A slider runs on balls in two long grooves that face each other inside a base. Each end of the slider needs a part that sweeps dust out of the grooves before the balls reach it. There are two sliders to an axis, so 1,200 a year.

Datum: the middle of the slider's end, level with the balls.
- The balls are 4 mm across and run 23.5 mm to each side. The groove flanks touch them at 45 degrees. The walls beside the grooves are 24 mm from the middle.
- A slot 1.8 mm wide runs along the root of each groove, 3.5 mm deep from the balls' centres. A 0.8 mm wire on the slider lies in it, and its near side is 2.4 mm from those centres.
- The base's floor is 10.5 mm below.
- A bumper of 14 mm diameter passes through the middle.
- Four M3 screws, 17.5 mm to each side and 6 mm up and down, hold the part against the slider under a steel plate.
- Grease is present, speed is 1 m/s, and drag must stay low.

Sweeping without much drag calls for a soft lip with a light squeeze. I cut the part by laser from 1.5 mm NBR sheet, which stands the grease.

The lips are half-rounds of 2.1 mm radius on the balls' centres. The flanks lie 2.0 mm from those centres where the balls touch, so the rubber, when centred, is pressed by 0.1 mm on the lines that must stay clean, and by less elsewhere. It does not sweep the slot in the root, where the balls do not touch: the lip ends 0.3 mm short of the wire.

The body is 46 x 18.4 mm, which keeps it 1 mm off the walls and 1.3 mm off the floor, so that only the lips rub. The hole for the bumper is 14.4 mm, and four holes of 3.4 mm take the screws.

These holes let the part sit 0.2 mm off centre, which is twice the squeeze, and a lip could then stand 0.1 mm clear of a flank. So the screws must stay a quarter turn loose until the slider has been run on its balls into a short length of base with finished grooves. The grooves open in a taper over their last 3 mm, which would not centre the lips. With the lips 5 mm or more inside the end of that piece, the grooves centre them, and the screws are tightened there, with a key through the open end.

The model, in CadQuery:

```python
"""Wiper. Its lips are drawn free; the raceways' grooves squeeze them by 0.1."""

import cadquery as cq

CLEAR = {2.5: 2.9, 3: 3.4, 4: 4.5, 5: 5.5}  # ISO 273 medium
SIDES = (-1, 1)
BALL_Y = 23.5
TURN_R = 6
TURN_Y = BALL_Y - TURN_R
BLOCK_W = 46
TURN_SCREW_Z = 6
TURN_SCREWS = [(a * TURN_Y, b * TURN_SCREW_Z) for a in SIDES for b in SIDES]
WIPER_T = 1.5
WIPER_H = 18.4
WIPER_LIP_D = 4.2
BUMPER_D = 14
BUMPER_PLAY = 0.4
SMALL_R = 1.6
width = BLOCK_W
thickness = WIPER_T
bumper_d = BUMPER_D

lips = cq.Workplane("XY").slot2D(2 * BALL_Y + WIPER_LIP_D, WIPER_LIP_D).extrude(thickness)

plate = (
    cq.Workplane("XY")
    .rect(width, WIPER_H)
    .extrude(thickness)
    .edges("|Z")
    .fillet(SMALL_R)
    .union(lips)
    .faces(">Z")
    .workplane(origin=(0, 0, thickness))
    .hole(bumper_d + BUMPER_PLAY)
    .pushPoints(TURN_SCREWS)
    .hole(CLEAR[3])
)

result = plate
```
